Along each long side of a transformer tank, a rim on top of the 8 mm wall takes the bolts of the cover, which must stay oil-tight outdoors while 55 kPa lifts it with 1.9 kN a bolt. Measured outward from the wall's outer face, the gasket lies from 0 to 30 mm, 29 M12 bolts stand at 60 mm, spaced 110.7 mm over 3100 mm, and the steel stops that limit the gasket's squeeze lie from 72 to 82 mm; the tank's top is 2980 mm long, and the rims of its ends butt against this one. Underneath, ribs 90 mm deep and 20 mm thick come up midway between bolts at −1163, −277, 277 and 830 mm from mid-length, with two lifting hooks at −815 and 1370 mm, and 240 rims are needed a year.

Gasket, bolts and stops need a flat strip reaching 82 mm out from the wall. A 100 mm bar gives 90 mm outside the wall's face and 10 mm inside it, so it covers the wall's 8 mm edge and can be welded there.

At 20 mm thick, the cover's pull bends it little: 1900 × 60 / (110.7 × 20² / 6) = 15 MPa at the wall. S235 is ample.

A rim frame cut in one piece would turn the whole tank opening into scrap, so the rim is made of separate bars. This one is sawn from flat bar to 3160 mm, 90 mm past the tank at both ends. It therefore forms the corners itself, and the last bolts still sit 30 mm from its ends.

The 29 holes are 14 mm, which gives the M12 bolts 1 mm all round to meet the cover's pattern. The edges of both sawn ends are broken by 0.5 mm.

The model, in FreeCAD:

```python
"""Side rim. The origin lies at mid-length and mid-width, on the underside; y points outward, and the wall's outer face is at y = -40."""

import FreeCAD as App
import Part
from FreeCAD import Vector

TANK_L = 2310
BAY_L = 670
RIM_T = 20
RIM_W = 100
RIM_OUT = 90
RIM_BOLT_OUT = 60
RIM_SPANS_X = 28
TOP_L = TANK_L + BAY_L
PITCH_X = (TOP_L + 2 * RIM_BOLT_OUT) / RIM_SPANS_X
SIDE_BOLTS = [(k - RIM_SPANS_X / 2) * PITCH_X for k in range(RIM_SPANS_X + 1)]
EDGE_BREAK = 0.5  # at 45 degrees on the free edges of plates and flanges, for hands, cables and paint

length = TOP_L + 2 * RIM_OUT
blank = Part.makeBox(length, RIM_W, RIM_T, Vector(-length / 2, -RIM_W / 2, 0))

# All edges of the two end faces
end_edges = [e for e in blank.Edges if abs(abs(e.CenterOfMass.x) - length / 2) < 1e-3]
part = blank.makeChamfer(EDGE_BREAK, end_edges)

bolt_y = RIM_BOLT_OUT - RIM_OUT + RIM_W / 2
holes = [Part.makeCylinder(14 / 2, RIM_T + 2, Vector(x, bolt_y, -1)) for x in SIDE_BOLTS]

result = part.cut(holes)
Part.show(result)
```
